A telescope door of about 1 kg swings through 180° on an upright hinge. A motor shaft carries its upper end. You are designing the lower pivot.

Take the lower face of the door's aluminium knuckle as zero. The knuckle has a 10 mm hole, 16 mm deep, reamed in line with the motor's shaft; the pivot must turn with it and never work loose. Facing it, 0.2 mm below, is a dry polyimide bush in the fixed bracket, with an 8 mm bore, 8 mm long. The bush allows no oil or grease.

At launch the door's weight at 8 g can load the pivot sideways with 200 N. In orbit it moves slowly, a few times a day, in vacuum, from −40 to +60 °C. One is needed each year.

Two diameters do the job: one that grips the knuckle and one that runs in the bush. I turn the pin from 303 stainless, 24 mm long, which gives the dry bush a smooth surface that won't rust before launch.

The shank is 10.04 mm across and 15 mm long. It presses into the 10 mm hole with 1 mm to spare at the bottom. Warmed by 40 °C, the aluminium grows only about 0.003 mm more than the steel, so the grip holds.

The journal is 7.94 mm across and 9 mm long, so it passes right through the bush. Its 0.06 mm of play keeps it from binding on the motor's shaft above. At launch, 200 N acts 4.2 mm from the knuckle and bends the journal with 17 MPa, which is slight. Both ends have a 0.5 mm chamfer for entry.

The part in build123d (millimetres):

```python
"""Hinge pin, upright as fitted; z = 0 is the journal's lower end, 9 mm below the knuckle's lower face."""

from build123d import *

PRESS = 0.08
BUSH, HINGE_PIN_D, HINGE_PIN_L, HINGE_PIN_IN, HINGE_PLAY = (8, 12, 8, 16, 2), 10, 24, 15, 0.06


def turned(*corners, mode=Mode.ADD):
    """A body about z through corners (diameter, z); a third number chamfers the corner, or rounds it if negative."""
    with BuildSketch(Plane.XZ) as section:
        with BuildLine():
            Polyline(*[(corner[0] / 2, corner[1]) for corner in corners], close=True)
        make_face()
        for d, z, *edge in corners:
            if edge:
                (chamfer if edge[0] > 0 else fillet)(section.vertices().sort_by_distance((d / 2, z, 0))[0], abs(edge[0]))
    revolve(section.sketch, Axis.Z, mode=mode)


journal, shank, step = BUSH[0] - HINGE_PLAY, HINGE_PIN_D + PRESS / 2, HINGE_PIN_L - HINGE_PIN_IN
with BuildPart() as pin:
    turned((0, 0), (journal, 0, 0.5), (journal, step), (shank, step), (shank, HINGE_PIN_L, 0.5), (0, HINGE_PIN_L))

result = pin.part
```
